Design the back wall of a loudspeaker cabinet. It holds the signal connections and two hanging points, and must stay airtight. Take x from mid-width, seen from outside, and height from the cabinet's underside. The outer face is 157.4 mm wide, measured to the sharp corners; the cabinet's upright corners are rounded to 8 mm. The left neighbour wall meets it at 97.5° inside, the right one at 135°. Top and bottom have 15 mm wide rebates with floors at heights 8 and 516. A 15 mm brace enters 5 mm at height 309, over the full width.

A connector plate, 88 × 165 × 4 mm with 8 mm corners, sits flush, centred at height 140. Its body, 60 × 126 mm, passes through. Four M5 T-nuts lie at x = ±35, heights 66.5 and 213.5. Its foam seal, 70.6 × 136.6 mm outside, is pressed to 2 mm. M8 countersunk screws pass at x = 0, heights 360 and 450; for hanging, eyebolts take their place, each pulling outward with up to 800 N. Their backing plates take 3.5 mm screws at x = ±23. Yearly need: 2,000.

I saw this wall from 15 mm plywood, to fill the rebates, and rout it from both faces before painting. The edges are mitred 41.25° on the left and 22.5° on the right, half of each turn, so the glue faces match.

The connector opening is cut in three steps. An 89 × 166 mm recess, 4 mm deep, brings the plate flush with 0.5 mm of play all round. Inside it, a 71 × 137 mm step goes 2 mm deeper for the seal. The through opening is 62 × 128 mm, 1 mm clear of the body on each side. The plate bears on solid wood outside the seal, so the screws can't overpress the foam, and 9 mm of wood is left below it.

The brace's groove on the inside is 15.2 mm wide. The M8 holes are 9 mm and countersunk. Pilots for the backing plates are 12 mm deep, so the outside stays closed. The four T-nut holes and the two M8 holes go right through, outside the foam seal, so their screws, and the eyebolts that replace the M8 ones, must go in with medium-strength thread-locking sealant to keep the wall airtight.

The part in FreeCAD (millimetres):

```python
"""Rear."""

import FreeCAD as App
import Part
from FreeCAD import Vector
from math import cos, radians, sin, tan

HEIGHT, HALF, DEPTH = 524, 159.5, 294
TAPER, WEDGE, WEDGE_Y = 7.5, 45, 197
PLY = 15
CORNER_R = 8
REBATE, GROOVE, PLAY = 7, 5, 0.2  # joints
BRACE_Z = 309
SEATED = 2
SEAL_W = 4.5
FLANGE, WALL = 4, 3  # castings and mouldings
RIG_REAR_Z = (360, 450)
NUT_PLATE_SCREW = 23
PLATE, PLATE_Z, PLATE_SCREW, PLATE_R = (88, 165), 140, (35, 73.5), 8
DISH = (54, 120)
T_NUT_D = 6.5
PILOT, PILOT_DEEP = 2.5, 12
CLEAR = {3: 3.4, 3.5: 4, 4.2: 4.5, 5: 5.5, 6: 6.6, 8: 9}
HEAD = 2.24  # ISO 10642 head over thread
SLOPE, LIP = tan(radians(TAPER)), PLY - REBATE
PLATE_RECESS = (PLATE[0] + 1, PLATE[1] + 1, PLATE_R + 0.5)
PLATE_HOLE = (DISH[0] + 2 * WALL + 2, DISH[1] + 2 * WALL + 2, PLATE_R + WALL + 1)
SEAL_SEAT = (PLATE_HOLE[0] + 2 * SEAL_W, PLATE_HOLE[1] + 2 * SEAL_W, PLATE_HOLE[2] + SEAL_W)

WIDTH = 2 * HALF - (DEPTH + WEDGE_Y) * SLOPE - (DEPTH - WEDGE_Y) * tan(radians(WEDGE))
MITRES = [radians((90 - TAPER) / 2), radians((90 - WEDGE) / 2)]


def rounded(hand, mitre):
    """Start, middle and end of the panel's share of a rounded corner, from the outer face to the mitre."""
    return [Vector(hand * (WIDTH / 2 + CORNER_R * (sin(a) - tan(mitre))), LIP, CORNER_R * (cos(a) - 1))
            for a in (0, mitre / 2, mitre)]


def pocket(width, height, r, deep):
    """A rounded pocket for the connector plate, down from the outer face."""
    box = Part.makeBox(width, height, deep, Vector(-width / 2, PLATE_Z - height / 2, -deep))
    upright = [e for e in box.Edges if e.BoundBox.ZLength > deep / 2]
    return box.makeFillet(r, upright)


# The wall with its mitres and its share of the rounded corners
left, right = rounded(-1, MITRES[0]), rounded(1, MITRES[1])
inner = Part.makePolygon([
    right[2],
    Vector(WIDTH / 2 - PLY * tan(MITRES[1]), LIP, -PLY),
    Vector(-WIDTH / 2 + PLY * tan(MITRES[0]), LIP, -PLY),
    left[2],
])
outline = Part.Wire([
    Part.LineSegment(left[0], right[0]).toShape(),
    Part.Arc(*right).toShape(),
    *inner.Edges,
    Part.Arc(left[2], left[1], left[0]).toShape(),
])
rear = Part.Face(outline).extrude(Vector(0, HEIGHT - 2 * LIP, 0))

# The brace's groove
rear = rear.cut(Part.makeBox(WIDTH, PLY + PLAY, GROOVE,
                             Vector(-WIDTH / 2, BRACE_Z - (PLY + PLAY) / 2, -PLY)))

# The holes for all fittings
nut_plate_holes = [(k * NUT_PLATE_SCREW, z) for z in RIG_REAR_Z for k in (-1, 1)]
for x, y in nut_plate_holes:
    rear = rear.cut(Part.makeCylinder(PILOT / 2, PILOT_DEEP, Vector(x, y, -PLY)))
for x in (-PLATE_SCREW[0], PLATE_SCREW[0]):
    for y in (PLATE_Z - PLATE_SCREW[1], PLATE_Z + PLATE_SCREW[1]):
        rear = rear.cut(Part.makeCylinder(T_NUT_D / 2, PLY, Vector(x, y, -PLY)))
hole_r, head_r = CLEAR[8] / 2, HEAD * 8 / 2
sink = head_r - hole_r
for y in RIG_REAR_Z:
    rear = rear.cut(Part.makeCylinder(hole_r, PLY, Vector(0, y, -PLY)))
    rear = rear.cut(Part.makeCone(hole_r, head_r, sink, Vector(0, y, -sink)))

# The connector plate's recess, seal seat and opening
rear = rear.cut(pocket(*PLATE_RECESS, FLANGE))
rear = rear.cut(pocket(*SEAL_SEAT, FLANGE + SEATED))
rear = rear.cut(pocket(*PLATE_HOLE, PLY))

result = rear.removeSplitter()
Part.show(result)
```
